- Keeps the fixed member of a finger joint's reducer from turning, by tying it to the 7075-T6 aluminium cheek around it.
- Datum: hinge axis; height 0 is the outer face of the ball bearing, positive outward.
- Reducer: hexagonal socket, 4.0 mm across flats, mouth at height 0.15, 3.2 mm deep.
- Bearing: 8 x 12 mm. Its inner ring turns, and only its rim beyond 10 mm diameter may be touched.
- Cheek: 12 mm bore with two slots, 2 mm wide, at ±36° to the finger's length, reaching 7.9 mm from the axis. The slots are closed on both flanks only up to height 0.8.
- A 2 mm shaft turns through the middle. It carries a gear of 5.8 mm radius from height 0.95; a cover lies at 2.1.
- Torque: 1.0 N m, both ways.
- 3,000 a year.

The whole joint torque goes through a part a few millimetres thick, so it is milled from 42CrMo4.

A hexagon 3 mm long and 0.015 mm oversize is pressed into the socket, free of play. Its 2.3 mm bore lets the shaft turn. Reckoned as a 4 mm tube, it is twisted with about 90 MPa.

The disc is 11.3 mm across and 0.8 mm thick, which leaves 0.15 mm to the gear. A relief 10 mm wide and 0.15 mm deep keeps it off the turning inner ring.

Two posts, 1.98 mm wide, fill the slots with 0.02 mm of play. Each carries 1000 / (2 x 6.36) = 79 N. From the slots' mouths outward the cheek bears that on 0.88 x 0.8 mm, about 110 MPa, which 7075 stands. The fillets at the posts' roots have 0.4 mm radius, so they end 5.89 mm out, inside the bore, and the mouths begin at 5.92 mm. Fillets of 0.6 mm would reach 6.04 mm and overlap each sharp corner of the mouths by 0.004 mm, and the posts would bind there instead of having play. Where they pass the gear, the posts are cut back to 6 mm radius, 0.2 mm from its teeth. They end at 2.05 mm, just under the cover, which keeps the plate from creeping out.

CAD program (OpenSCAD, mm):

```openscad
// Torque plate. Its hexagon is pressed into the reducer's carrier; the posts stand in the cheek's slots, under the side plate.

$fn = 96;

FINGER_W = 18;
PLATE_T = 1;
SIDE = FINGER_W / 2 - PLATE_T;
REDUCER_D = 12;
REDUCER_HEX = 4;
JOINT_BEARING = [8, 12, 2.5];  // MR128, open
BEARING_IN = 3.4;
BEARING_OUT = BEARING_IN + JOINT_BEARING[2];
GEAR_FLOOR = 6.7;
PRESS = 0.015;
SNUG = 0.02;
SPIGOT_L = 3;  // the torque plate's hexagon
SPIGOT_BORE = 2.3;
POST_D = 2;
POST_R = 6.8;
POST_ANGLE = 36;
POST_TOP = 7.95;
TORQUE_PLATE_D = 11.3;
TORQUE_RELIEF_D = 10;  // the relief clears the bearing's inner ring
TORQUE_RELIEF = 0.15;
POST_FILLET = 0.4;
SPIGOT_CHAMFER = 0.3;
eps = 0.01;

module rod(d, z0, z1) {
    translate([0, 0, min(z0, z1)])
        cylinder(d = d, h = abs(z1 - z0));
}

// Hexagonal prism or taper, measured across the flats
module hexagon(flats0, flats1, z0, z1) {
    translate([0, 0, z0])
        cylinder(r1 = flats0 / 2 / cos(30), r2 = flats1 / 2 / cos(30), h = z1 - z0, $fn = 6);
}

module outline() {
    // ends short of the slots' sharp mouths
    offset(r = -POST_FILLET) offset(delta = POST_FILLET)
        union() {
            circle(d = TORQUE_PLATE_D);
            for (side = [-1, 1])
                rotate(side * POST_ANGLE)
                    hull()
                        for (x = [POST_R - 2, POST_R])
                            translate([x, 0])
                                circle(d = POST_D - SNUG);
        }
}

module spigot() {
    flats = REDUCER_HEX + PRESS;
    bottom = TORQUE_RELIEF - SPIGOT_L;
    hull() {
        hexagon(flats - 2 * SPIGOT_CHAMFER, flats, bottom, bottom + SPIGOT_CHAMFER);
        hexagon(flats, flats, bottom + SPIGOT_CHAMFER, TORQUE_RELIEF + eps);
    }
}

difference() {
    union() {
        difference() {
            linear_extrude(POST_TOP - BEARING_OUT)
                outline();
            rod(REDUCER_D, GEAR_FLOOR - BEARING_OUT, SIDE);
            rod(TORQUE_RELIEF_D, -eps, TORQUE_RELIEF);
        }
        spigot();
    }
    rod(SPIGOT_BORE, -SPIGOT_L, SIDE);
}
```
